A cylindrical pressure housing, 190 mm across, lies on a saddle in an underwater vehicle, and this piece holds it down from above. It also carries one end of a flat bridge. From the frame's top face and the centre line: the housing's axis is 63 mm up; the frame has holes for M6 screws 124 mm out on each side; the bridge's underside is 186 mm up and has M6 screws 42 mm out on each side. Two bought rubber edge channels, made for 20 mm plate, go between piece and housing at 45° to each side of the top. They are 3.2 mm thick and press with about 330 N each when squeezed by 0.7 mm. A 4 mm cable passes lengthwise just over the housing, 18 mm off centre. The piece sits in sea water and comes off for each service. Six a year.

Everything here lies in one plane, so I rout the hoop from 20 mm acetal plate, the thickness that the rubber channels grip. Acetal doesn't corrode and takes threads.

The inner radius is 97.5 mm. That leaves 2.5 mm to the housing, and the 3.2 mm rubber is squeezed by the 0.7 mm it needs. The feet stand hard on the frame, so the squeeze depends on the cut shape and not on how tight the screws are.

The channels push up with 2 x 330 x sin 45° = 467 N, or 233 N for each M6 screw. The screws pass through ears 20 mm high. Above them the legs are 14.5 mm thick where the arch begins.

The flat top has two M6 threads, 16 mm deep, for the bridge. A slot 56 mm wide rises 12.5 mm above the arch and gives the cable its way. It leaves 13 mm of plate under the bridge.

The model, in OpenSCAD:

```openscad
// Hoop. x runs across from the centre line, z through the plate, and y up: the frame's top face is at y = 115.

$fn = 96;
eps = 0.01;

CROWN_Z = 316;
WALL = 2.9;
PLATE_Z = 103;
PLATE_T = 12;
RIB_T = 20;
DECK_Z = PLATE_Z + PLATE_T;
HOOP_SCREW_X = 124;
HOOP_EAR_Z = 135;
HOOP_R = 97.5;
CABLE_WAY = [56, 288];
BRIDGE_T = 12;
BRIDGE_SCREW_X = 42;
BRIDGE_Z = CROWN_Z - WALL - BRIDGE_T;
AXIS_Z = 178;
M6_PITCH = 1.0;
M6_CLEAR = 6.6;
SIDES = [1, -1];

leg = 112;

function unit(v) = v / norm(v);

// The arc of radius r that rounds corner p, on the way from a to b.
function fillet(a, p, b, r, steps = 32) =
    let (
        u = unit(a - p),
        v = unit(b - p),
        h = acos(u * v) / 2,
        m = unit(u + v),
        centre = p + m * r / sin(h),
        middle = atan2(-m.y, -m.x),
        turn = -sign(cross(u, v)) * (90 - h)
    )
    [for (i = [0 : steps])
        let (t = middle + turn * (2 * i / steps - 1))
        centre + r * [cos(t), sin(t)]];

// Holes run down from the edge at height y, in the middle of the thickness.
module bore(xs, y, d, depth) {
    for (x = xs)
        translate([x, y + eps, RIB_T / 2])
            rotate([90, 0, 0])
                cylinder(d = d, h = depth + eps);
}

// Blind threads, drilled three pitches deeper.
module tap(xs, y, d, pitch, depth) {
    bore(xs, y, d, depth);
    bore(xs, y, d - pitch, depth + 3 * pitch);
}

module plan() {
    ear = [136, HOOP_EAR_Z];
    root = [leg, HOOP_EAR_Z];
    shoulder = [leg, 226];
    top = [62, BRIDGE_Z];
    half = concat(
        [[136, DECK_Z], ear],
        fillet(ear, root, shoulder, 6),
        fillet(root, shoulder, top, 60),
        [top]
    );

    difference() {
        polygon(concat(
            half,
            [for (i = [len(half) - 1 : -1 : 0]) [-half[i].x, half[i].y]]
        ));
        translate([0, AXIS_Z]) {
            circle(HOOP_R, $fn = 360);
            translate([-HOOP_R, -100])
                square([2 * HOOP_R, 100]);
        }
        translate([0, CABLE_WAY[1] - 15])
            offset(r = 6)
                square([CABLE_WAY[0] - 12, 30 - 12], center = true);
    }
}

difference() {
    linear_extrude(height = RIB_T)
        plan();
    bore(HOOP_SCREW_X * SIDES, HOOP_EAR_Z, M6_CLEAR, HOOP_EAR_Z - DECK_Z + eps);
    tap(BRIDGE_SCREW_X * SIDES, BRIDGE_Z, 6, M6_PITCH, 16);
}
```
